A sliding block in a pump bed is pushed forward by two springs. Each spring needs a backing, and the block must not lift out of the bed. This part does both.

- Datum: axis of a round socket in the bed, heights from the bed's floor, in mm; forward is toward the block.
- Socket: 4.2 across, closed all round up to height 2.3. Above that, up to height 10.6, it is 4.25 across, widens upward by 0.5° a side, and is cut open 0.4 forward of the axis.
- Spring: 5 outside, axis at height 5, pushing back with 17 N, or 24 N at full travel.
- Block: its back rests 3.4 forward of the axis and can come back to 0.4. It has a slot 7.4 wide, at heights 7.5 to 8.85, 5.2 deep.
- A cover lies at height 11.
- It must come out again to change the block.
- Needed: 20,000 a year, in a wiped indoor instrument.

One small ABS moulding replaces a spring cup, a hold-down plate and their screws.

- The post is 4.25 across in the socket's closed ring of 4.2, so it presses in dry and can be prised out. A 0.4 chamfer starts it.
- Above height 2.3 the post is cut flat, 0.4 forward of its axis. That is flush with the open socket's edge, so the spring has a flat to stand on and its push goes straight into the bed.
- At height 7.6 a tongue, 1.1 thick and 7 wide, reaches 4.9 forward from the flat into the block's slot. With the block at rest it is still 1.9 deep in the slot; with the block fully back, 0.3 remains before the slot's end.
- The tongue has 0.1 of room below it and 0.15 above, so the block slides freely but cannot lift.
- The mould parts in the middle plane, from which post and tongue both draw.

CAD program (build123d, mm):

```python
"""Spring seat. Pressed dry into a round seat of the bed, and prised out with the block: a flat for the spring, and a tongue that holds the block down.

The origin is on the socket's axis, 2 below the bed's floor; forward, toward the block, is -X."""

from build123d import *

SPLIT = 13
WALL = 2
PRESS = 0.05
BLOCK_X = (8, 21)
BLOCK_TRAVEL = 3
SEAT_X = 24.4
SEAT_R = 2.1
BLOCK_STOP = BLOCK_X[1] + BLOCK_TRAVEL  # the block's back stops here, level with the flat
SOCKET_TOP = 4.3  # up to here the bed's socket is closed all round, and the post is left round
TONGUE_Z, TONGUE_T, TONGUE_W, TONGUE_END = 9.6, 1.1, 7, -5.3
UP = (Align.CENTER, Align.CENTER, Align.MIN)


def level(z):
    return Plane.XY.offset(z)


flat = BLOCK_STOP - SEAT_X
with BuildPart() as seat:
    with Locations((0, 0, WALL)):
        Cylinder(SEAT_R + PRESS / 2, TONGUE_Z + TONGUE_T - WALL, align=UP)
    chamfer(seat.edges().sort_by(Axis.Z)[0], 0.4)
    with Locations((flat, 0, SOCKET_TOP)):
        Box(4, 6, SPLIT, align=(Align.MAX, Align.CENTER, Align.MIN), mode=Mode.SUBTRACT)
    with BuildSketch(level(TONGUE_Z)):
        Polygon((flat, 0), (flat, 2.6), (-3, TONGUE_W / 2), (TONGUE_END, TONGUE_W / 2), (TONGUE_END, 0), align=None)
        mirror(about=Plane.XZ)
    extrude(amount=TONGUE_T)

result = seat.part
```
